This is the body-side half of a humanoid robot's left upper arm. It closes over a drive and its wires once they lie in the outer half, and carries one side of the elbow. From the elbow axis in the split plane, with x outward, y back and z up, it must:

- meet the outer half at x = 0, which offers M3 threads at (y, z) = (26, 42) and (−18, 44), and 3 mm dowels at (±35.5, 105);
- hold half of a 62 mm drive on the z axis: face at z = 111.5, pilot 47, four M3 threads on a 56 circle;
- clear a 70 mm elbow ring that turns between x = ±25, and the 62 mm drive in it, which turns with it and reaches x = −30.5;
- support a 26 × 5 bearing at x = −31 to −36, loaded with 0.85 kN when the arm is bent sideways with 50 N m;
- take a 55 mm cap over the elbow.

Use is indoors. Yearly need: 300.

Because wires pass inside and the drive fills the top, the piece is a shell with one elbow cheek below. An A356 investment casting gives the 3 mm wall and the domed cheek in one piece, without the cost of a die for 300 a year. It is heat-treated before milling.

The slot for the ring begins at x = −26, which leaves 1 mm. A round recess in the cheek goes on to x = −31.5, and leaves 1 mm to the end of the elbow's drive. The cheek ends at x = −41.5, where the cap lies in a recess 1 mm deep. The bearing goes into a 26.04 mm bore from the split side. It slides in, so the half can be pushed over it as the arm is closed.

The drive is held by a 3 mm flange with four countersunk holes. Two M3 screws above the elbow are enough for the split, since the drive's housing ties both halves together at the top. Their heads lie in wells with 6 mm of metal under them.

The model, in FreeCAD:

```python
"""Left upper arm inner."""

import math
import FreeCAD as App
import Part
from FreeCAD import Vector

ARM_L = 176
SLIP = 0.04
LEAD_IN = 0.3
HOUSING_FACE = -0.5
SUPPORT_D = 26
SUPPORT_W = 5
DOWEL_D, DOWEL_L = 3, 8

# The sizes of the small joint module
MODULE_D, MODULE_L = 62, 60
PILOT, BOSS, FLANGE = 47, 43, 3
MOUNT_R, MOUNT_M, MOUNT_COUNT = 28, 3, 8

CLEAR = {3: 3.4}
COUNTERBORE = {3: 6.2}
SHELL = 3
GAP = 1
ELBOW_RING_D = 70
UPPER_ARM = [(0, 38, -22, 24, 3), (25, 40, -31, 33, 3), (50, 39, -36, 36, 2.8), (82, 38, -37, 37, 2.6), (114.5, 38, -39, 39, 2.6)]
ELBOW_CHEEK = [(37, 25), (36.5, 32), (34, 37.5), (31, 40.5), (28.5, 41.5)]
O, X, Z = Vector(0, 0, 0), Vector(1, 0, 0), Vector(0, 0, 1)
INTO = Vector(-1, 0, 0)  # from the split into this half
FAR = 500

STOCK, SLEEVE_WALL, BACK_CUT = 0.8, 2.3, 3
CHANNEL_W = 7
CAP_SUNK = 1
ELBOW_CAP_D = 55
DOWEL_POST_D = 8
SEAM_GRIP = 6
ARM_SLOT = 26
ARM_FACE, ARM_YAW_FACE = 29.5, 64  # from the middle of shoulder and elbow
SEAM_M = 3
SEAM_SCREWS = [(26, 42), (-18, 44)]
SEAM_DOWELS = [(35.5, 105), (-35.5, 105)]
TIP = math.tan(math.radians(20))


def spun(outline, at, way):
    """A body of revolution about way from its (radius, height) outline."""
    points = [Vector(r, 0, z) for r, z in outline]
    solid = Part.Face(Part.makePolygon(points + points[:1])).revolve(O, Z, 360)
    solid.Placement = App.Placement(at, App.Rotation(Z, way))
    return solid


def drum(d, x0, x1, y=0, z=0):
    """A cylinder across the robot, from x0 down to x1."""
    return Part.makeCylinder(d / 2, x0 - x1, Vector(x0, y, z), INTO)


def oval(z, x, y0, y1, n, count=24, start=120):
    """Points round one section, from an angle on."""
    points = []
    for k in range(count):
        angle = math.radians(360 * (k + 0.5) / count + start)
        c, s = math.cos(angle), math.sin(angle)
        size = (abs(c) ** n + abs(s) ** n) ** (1 / n)
        points.append(Vector(x * c / size, (y0 + y1) / 2 + (y1 - y0) / 2 * s / size, z))
    return points


def even(rows, count):
    """Rows at even steps, on curves that pass through the given ones and never overshoot them."""
    steps = [math.hypot(b[0] - a[0], max(abs(v - u) for u, v in zip(a[1:4], b[1:4]))) for a, b in zip(rows, rows[1:])]
    rates = [[(v - u) / h for u, v in zip(a, b)] for a, b, h in zip(rows, rows[1:], steps)]
    slopes = [rates[0], *([2 * p * q / (p + q) if p * q > 0 else 0 for p, q in zip(a, b)] for a, b in zip(rates, rates[1:])), rates[-1]]
    out = []
    for i in range(count):
        s, k = i * sum(steps) / (count - 1), 0
        while k < len(steps) - 1 and s > steps[k]:
            s, k = s - steps[k], k + 1
        t, h = s / steps[k], steps[k]
        out.append([(1 + 2 * t) * (1 - t) ** 2 * a + t * (1 - t) ** 2 * h * p + t * t * (3 - 2 * t) * b + t * t * (t - 1) * h * q
                    for a, b, p, q in zip(rows[k], rows[k + 1], slopes[k], slopes[k + 1])])
    return out


def body(rows, wall=0):
    """A smooth solid along Z through the rows; with a wall, the room inside it."""
    if wall:
        near = [(rows[max(k - 1, 0)], rows[min(k + 1, len(rows) - 1)]) for k in range(len(rows))]
        rows = [(r[0], *(r[i] + wall * min(2.2, math.hypot(1, (b[i] - a[i]) / (b[0] - a[0]))) * (1 if i == 2 else -1) for i in (1, 2, 3)), r[4])
                for r, (a, b) in zip(rows, near)]
    wires = []
    for row in even(rows, 2 * len(rows)):
        points = oval(*row)
        curve = Part.BSplineCurve()
        curve.interpolate(Points=points, PeriodicFlag=True, Parameters=[float(k) for k in range(len(points) + 1)])
        if wall:
            curve.setOrigin(len(points) // 2 + 1)  # the room's seam lies beyond the split
        wires.append(Part.Wire([curve.toShape()]))
    return Part.makeLoft(wires, True, False, False, 8)


def barrel(cheek):
    """The domed cheek of the fork, with the core that it stands on."""
    dome = Part.BSplineCurve()
    dome.interpolate([Vector(-h, r, 0) for r, h in cheek])
    (r0, h0), (r1, h1) = cheek[0], cheek[-1]
    rest = Part.makePolygon([Vector(-h1, r1, 0), Vector(-h1, 0, 0), Vector(h0, 0, 0), Vector(h0, r0, 0), Vector(-h0, r0, 0)])
    outline = Part.Wire([dome.toShape(), *rest.Edges])
    return Part.Face(outline).revolve(O, X, 360).rotated(O, X, -70)


def elbow_slot(half=ARM_SLOT, grow=0):
    outline = [(-60, -50), (-60, 54), (-8, 34), (20, 24), (60, 30), (60, -50), (-60, -50)]
    face = Part.Face(Part.makePolygon([Vector(half, y, z) for y, z in outline]))
    if grow:
        face = face.makeOffset2D(grow, join=2)
    return drum(ELBOW_RING_D + 2 + 2 * grow, half, -half).fuse(face.extrude(INTO * (2 * half))).removeSplitter()


def post(y, z, d):
    """A post across the robot, tied by a rib to the wall that lies toward one side."""
    rib = Part.makeBox(2 * FAR, 40, d, Vector(-FAR, y if y > 0 else y - 40, z - d / 2))
    return [drum(d, FAR, -FAR, y, z), rib]


flange_top = ARM_L - ARM_YAW_FACE + HOUSING_FACE + FLANGE
housing_seat = flange_top - FLANGE
cast_seat = housing_seat - STOCK
width = ELBOW_CHEEK[-1][1]
support_face = ARM_FACE - MODULE_L - GAP

# The skin, up to the split
skin = body(UPPER_ARM).fuse(barrel(ELBOW_CHEEK))
skin = skin.cut(Part.makeBox(FAR, 2 * FAR, 2 * FAR, Vector(0, -FAR, -FAR)))
skin = skin.cut(elbow_slot())

# The room, less the posts for the screws and dowels
room = body(UPPER_ARM, SHELL)
room = room.cut([Part.makeBox(2 * FAR, 2 * FAR, FAR, Vector(-FAR, -FAR, cast_seat)), elbow_slot(FAR, SHELL)])
posts = []
for y, z in SEAM_SCREWS:
    posts += post(y, z, COUNTERBORE[SEAM_M] + 4.4)
for y, z in SEAM_DOWELS:
    posts += post(y, z, DOWEL_POST_D)
room = room.cut(posts)
limb = skin.cut(room)

# The room between the fork's cheeks, and the cable's groove
cuts = [drum(MODULE_D + 2 * SLEEVE_WALL + 2.5, ARM_FACE, support_face),
        Part.makeBox(FAR, CHANNEL_W, ELBOW_CHEEK[0][0] + 9 - (BOSS / 2 + 0.5),
                     Vector(ARM_FACE - MODULE_L / 2 - 3, -CHANNEL_W / 2, BOSS / 2 + 0.5))]

# The seat of the cap, the hole behind the support bearing and the bearing's bore
r, depth = (SUPPORT_D + SLIP) / 2, SUPPORT_W + 0.3
cuts += [drum(ELBOW_CAP_D + 0.4, CAP_SUNK - width, -width - 5),
         drum(SUPPORT_D - 4, ARM_FACE - MODULE_L, -width),
         spun([(0, 0), (r + LEAD_IN, 0), (r, LEAD_IN), (r, depth), (0, depth)], Vector(support_face, 0, 0), INTO)]

# The pilot bore, the housing's seat and the countersunk holes
r = PILOT / 2
cuts += [spun([(0, cast_seat), (r, cast_seat), (r, flange_top - LEAD_IN), (r + LEAD_IN, flange_top), (0, flange_top)], O, Z),
         Part.makeCylinder((MODULE_D + 0.6) / 2, BACK_CUT, Vector(0, 0, housing_seat - BACK_CUT))]
sink = 2.24 * MOUNT_M / 2
for k in range(MOUNT_COUNT):
    angle = math.radians((k + 0.5) * 360 / MOUNT_COUNT)
    x, y = MOUNT_R * math.cos(angle), MOUNT_R * math.sin(angle)
    if x < 0:
        cuts += [Part.makeCylinder(CLEAR[MOUNT_M] / 2, FLANGE, Vector(x, y, housing_seat)),
                 Part.makeCone(0, sink, sink, Vector(x, y, flange_top - sink))]

# Screws come through sunk holes into the other half
for y, z in SEAM_SCREWS:
    cuts += [drum(CLEAR[SEAM_M], 0, -SEAM_GRIP, y, z),
             drum(COUNTERBORE[SEAM_M] + 0.4, -SEAM_GRIP, -FAR, y, z)]

# the first dowel locates, the second only clocks
depth = DOWEL_L / 2 + 0.5
r = DOWEL_D / 2
core = r - 0.1
cuts.append(spun([(0, 0), (r + LEAD_IN, 0), (r, LEAD_IN), (r, depth), (core, depth), (core, depth + 0.6), (0, depth + 0.6 + core * TIP)],
                 Vector(0, *SEAM_DOWELS[0]), INTO))
r = (DOWEL_D + 0.1) / 2
cuts.append(spun([(0, 0), (r, 0), (r, depth), (0, depth + r * TIP)], Vector(0, *SEAM_DOWELS[1]), INTO))

result = limb.cut(cuts)
Part.show(result)
```
